Plugs for different voltages share one surge arrester base. A small coded piece in the base must admit only the right plug, the right way up. One goes in each of 40,000 bases a year.

Datum: the plane on which the plug's rear face seats, and the plug's centreline. Depths run into the base.
- The plug's key is 4 mm wide and 2.4 mm high. Looking into the base with the rail below, it lies from the centreline to 4 mm on the right, and reaches 12 mm deep. Upturned, it lies on the other side; other voltages have it elsewhere.
- The plug's blades reach 10 mm deep. The live contacts start at 2.6 mm, and a refused blade must stay about 2 mm short of them.
- The pocket runs from 2.1 to 12.7 mm deep, 14.5 mm wide and 7.2 mm high, centred. The top right corner is filled by a 2 mm chamfer. The piece is laid in from the side.

Someone may push a wrong plug with some 75 N. Temperatures are -40 to 80 °C, with live metal nearby.

A refused plug has to stop early, so the stopping face belongs at the front of the pocket. It sits 2.4 mm deep. The 12 mm key meets it 9.6 mm before the plug is home, and the blades stay about 2 mm short of the contacts, even when the insert is pushed back by its play.

The insert is moulded in flame-retardant nylon, because it sits between live parts and each voltage needs its own version.

- **Opening:** 4.8 × 3.2 mm, which is 0.4 mm clear round the right key. An upturned key overlaps it by only 0.4 mm and lands on the solid face.
- **Body:** a cup 10 mm long with 1.2 mm walls, open at the back. The right key runs 9.6 mm into it. When a wrong plug is pushed, the walls carry the force to the rear of the pocket.
- **Outside:** 14.2 × 6.6 mm, with one corner cut by 2 mm to match the filled corner. Laid in any other way, it does not fit.

CAD program (CadQuery, mm):

```python
"""Coding insert. Its cut corner lets it into the base's shell one way only.

x = 0 is the stopping face, 2.4 deep from the datum, and depth runs toward -x.
+y is the right key's side, and +z points away from the rail.
"""

import cadquery as cq

WIDTH = 17.5
WALL, RIB, DRAFT, PLAY = 1.5, 1.2, 0.5, 0.15
SLOT_PLAY = 0.3                                       # at the shell's open face; the draft leaves PLAY at its far wall
HALF = WIDTH / 2
INNER = HALF - WALL
LEG_END = 3.6
KEY_Y = (0, 4)
KEY_H = 2.4
INSERT_L, INSERT_CORNER = 10, 2

y, z = INNER - PLAY, LEG_END - SLOT_PLAY
outside = [(-y, -z), (y, -z), (y, z - INSERT_CORNER), (y - INSERT_CORNER, z), (-y, z)]

body = cq.Workplane("YZ").polyline(outside).close().extrude(-INSERT_L, taper=DRAFT)
pocket = (
    cq.Workplane("YZ", origin=(-INSERT_L, 0, 0))
    .polyline(outside)
    .close()
    .offset2D(-RIB, "intersection")
    .extrude(INSERT_L - RIB, taper=DRAFT)
)
key_slot = (
    cq.Workplane("XY", origin=(-RIB, KEY_Y[0] - 0.4, 0))
    .box(RIB, KEY_Y[1] - KEY_Y[0] + 2 * 0.4, KEY_H + 2 * 0.4, centered=(False, False, True))
)

result = body.cut(pocket).cut(key_slot)
```
